In the wider jaw of a log grapple, four lever plates in the middle turn two tines at the sides. This piece ties them together and carries the torque between them. One per grapple, 150 a year.

Measured from the jaw's middle along the piece's axis, the lever plates lie at ±81 to 93 and ±140 to 152 mm, and the tines at ±229 to 244 mm. All six are wear steel, have 120.3 mm holes for it and are welded to it.

With one jaw blocked, the levers turn the jaw about its pivots with 38.5 kNm. The pivots lie 161 mm from this piece. About its own axis the levers' push, some 295 kN on an arm of 268 mm, makes 79 kNm, and half leaves through each tine. A thinner tube, 73 × 10 mm and 195 mm away, joins the same six plates and takes a share.

As the jaw closes, both ends pass between frame plates 500 mm apart, and the jaw may sit 2.5 mm off centre. The frame's inner plates, at ±187 to 195 mm, then come as near as 67 mm to the axis, and the other jaw's tines as near as 82 mm.

Torque in a tight round space calls for a tube. I take seamless 120 × 20 mm in S355, which welds well to wear plate. Its 60 mm radius leaves 7 mm to the frame's inner plates and 22 mm to the passing tines. If it works alone, half the torque, 39.5 kNm, on a section modulus of 272,000 mm³ gives 145 MPa in shear. Half the push, 147 kN across the tube, adds up to 46 MPa. The sum of 191 MPa is just under the 199 MPa at which this steel yields in shear, and leaves nothing for shocks unless the thinner tube takes its share. Bending between lever plate and tine comes on top and peaks at the welds, so the first jaw should be strain-gauged there.

The length is 488 mm, flush with the outer faces of the tines. That leaves 6 mm to each frame plate, or 3.5 with the jaw off centre, and no room for a weld that stands proud. Each end therefore has a 4 mm outside chamfer, which takes the weld and lets it be dressed flush. The tube is sawn, and chamfered on the lathe. Hot-finished tube may be 1% oversize, 121.2 mm, and then wouldn't enter the plates' 120.3 mm holes, so whatever stands over 120 mm is turned off there too.

The model, in build123d:

```python
"""Wide main tube. Its ends pass between the frame's outer plates as the jaw closes, so they and their welds are flush with the tines."""

from build123d import *

INNER_T, INNER_Y, HUB_GAP = 8, 187, 55
CHEEK_Y = INNER_Y + INNER_T + HUB_GAP
HUB_Y = CHEEK_Y - HUB_GAP / 2
TINE_T = 15
BIG_TUBE_D, BIG_TUBE_WALL = 120, 20             # sized for the whole torque when one jaw is blocked
TUBE_PREP = 4                                   # weld chamfers on the wide main tube, which ends flush with its tines
HUB_L = 46
HUB_LAND = 1.5
WIDE_TINE_Y = HUB_Y + HUB_L / 2 - HUB_LAND - TINE_T / 2
WIDE_MAIN_TUBE_L = 2 * WIDE_TINE_Y + TINE_T

with BuildPart() as piece:
    Cylinder(BIG_TUBE_D / 2, WIDE_MAIN_TUBE_L)
    chamfer(piece.edges().filter_by(GeomType.CIRCLE), TUBE_PREP)
    Hole(BIG_TUBE_D / 2 - BIG_TUBE_WALL)

result = piece.part
```
